This wall closes the right of an oven's cabinet, carries the door's hinge and stops the door at 110°, when the hinge leaf strikes its front corner: 100 N at the handle, 373 mm from the pin, gives 1.1 kN at the corner, 33 mm from the pin. Measured inward from its outer face, back from the front and up from its lower edge, the chamber's opening begins 81 mm in; four 5 mm shoulder screws, which shift 0.5 mm with heat, sit 73 mm in at 174, 246, 318 and 390 mm up; and five M4 hinge screws, 47.35 mm in and every 75 mm from 132 mm up, enter a tapped bar welded behind. A floor lip meets the foot, a deck lies 515.8 mm up with a front flange mitred at 45°, a back panel 568.8 mm back has M4 screws 10 mm in at 32, 262 and 492 mm up, and an insulation bracket's M4 screw sits 508 mm back, 290 mm up; 400 a year.

The door strikes the front corner with 1.1 kN and pulls as hard on the hinge beside it. I therefore fold wall and front flange from one 1.2 mm sheet of DC01 steel, so that this corner is a bend and not a seam. The sheet is laser-cut, welded into the cabinet and powder-coated.

The front flange is 81 mm wide and reaches the opening, so it takes both the hinge and the chamber's screws. Its top is cut at 45° to meet the deck's flange. A 20 mm ledge along the top carries the deck and its spot welds.

The hinge screws only pass through, in 4.5 mm holes. Their thread is in the bar, because 1.2 mm of sheet holds less than two turns of M4. For the same reason the 20 mm rear lip has three clinch nuts for the back panel.

The shoulder screws have 7 mm holes: 1 mm clear all round covers 0.5 mm of growth and the scatter of the welded sheets.

The part in build123d (millimetres):

```python
"""Right side."""

from build123d import *

UP = (0, 0, 1)
CUT = Mode.SUBTRACT
WIDTH, DEPTH = 460, 570
BASE_Z = 18
DECK_Z = 535
SHEET = 1.2
LIP = 20
RELIEF = 3 * SHEET
HALF = WIDTH / 2
BACK_Y = DEPTH - SHEET
SIDE_H = DECK_Z - SHEET - BASE_Z
AXIS_Z, OPENING = 300, 149  # the chamber's axis, half the opening in the front
JAMB = HALF - OPENING
BACK_SCREWS = [(s * (HALF - LIP / 2), z) for s in (-1, 1) for z in (50, 280, 510)] + [(0, BASE_Z + LIP / 2)]
BRACKET_Y, BRACKET_Z = 508, 308
CLEAR_M4 = 4.5
CLINCH_M4 = 5.4
LEDGE_FROM = 32
RIM_SCREW_AT, RIM_SCREW_ROW = 157, [72 * (i - 1.5) for i in range(4)]
RIM_HOLE = 7  # under a wave washer; takes up the hot chamber's growth and the scatter of the four welded panels
DOOR_W = 380
PIN_D = 8
HINGE_SCREWS = [75 * i for i in range(-2, 3)]
FIXED_LEAF_HOLE = 14
DOOR_LEAF_T = 2.5
DOOR_LEAF_R = PIN_D / 2 + 0.15
PIN_X = DOOR_W / 2 + DOOR_LEAF_T + DOOR_LEAF_R


def folded(plane, corners, start, end, t=SHEET, r=None):
    """Bent sheet: its outside corners, anticlockwise in the plane, extruded from start to end."""
    outside = [Vector(p) for p in corners]
    normals = [Vector(UP).cross(b - a).normalized() for a, b in zip(outside, outside[1:])]
    inside = [p + (m + n) * t / (1 + m.dot(n)) for p, m, n in zip(outside, normals[:1] + normals, normals + normals[-1:])]
    with BuildPart(mode=Mode.PRIVATE) as sheet:
        prism(plane, outside + inside[::-1], start, end)
        for points, radius in ((inside, r or t), (outside, (r or t) + t)):
            middles = [plane.offset((start + end) / 2).from_local_coords(p) for p in points[1:-1]]
            fillet([e for e in sheet.edges() if e.center() in middles], radius)
    add(sheet.part)


def prism(plane, corners, start, end, mode=Mode.ADD):
    with BuildSketch(plane.offset(start)) as section:
        Polygon(*corners, align=None)
    extrude(section.sketch, end - start, dir=plane.z_dir, mode=mode)


def holes(plane, places, d, reach=2 * SHEET):
    with BuildSketch(plane) as pattern:
        with Locations(*places):
            Circle(d / 2)
    extrude(pattern.sketch, reach, both=True, mode=CUT)


def block(w, h, start, end, places=((0, 0),), r=0, mode=Mode.ADD):
    with BuildSketch(Plane.XY.offset(start)) as section:
        with Locations(*places):
            RectangleRounded(w, h, r) if r else Rectangle(w, h)
    extrude(section.sketch, end - start, mode=mode)


def side_blank():
    """This wall's mirror image without the hinge holes, from its front lower outer corner; the front flange is mitred to the deck."""
    with BuildPart() as side:
        folded(Plane.XY, [(LIP, BACK_Y), (0, BACK_Y), (0, 0), (JAMB, 0)], 0, SIDE_H)
        block(2 * SHEET, BACK_Y - 2 * LEDGE_FROM + RELIEF, SIDE_H - RELIEF, SIDE_H, [(0, BACK_Y / 2)], mode=CUT)
        folded(Plane.XZ, [(LIP, SIDE_H), (0, SIDE_H), (0, SIDE_H - LIP)], LEDGE_FROM - BACK_Y, -LEDGE_FROM)
        prism(Plane.XZ, [(RELIEF, SIDE_H), (JAMB, SIDE_H + RELIEF - JAMB), (JAMB, SIDE_H)], -SHEET, 0, CUT)
        holes(Plane.XZ, [(HALF - RIM_SCREW_AT, AXIS_Z - BASE_Z + z) for z in RIM_SCREW_ROW], RIM_HOLE)
        holes(Plane.XZ.offset(-BACK_Y), [(LIP / 2, z - BASE_Z) for x, z in BACK_SCREWS if x < 0], CLINCH_M4)
        holes(Plane.YZ, [(BRACKET_Y, BRACKET_Z - BASE_Z)], CLEAR_M4)
    return side.part


with BuildPart() as side:
    add(side_blank().mirror(Plane.YZ))
    holes(Plane.XZ, [(PIN_X - FIXED_LEAF_HOLE - HALF, AXIS_Z - BASE_Z + z) for z in HINGE_SCREWS], CLEAR_M4)

result = side.part
```
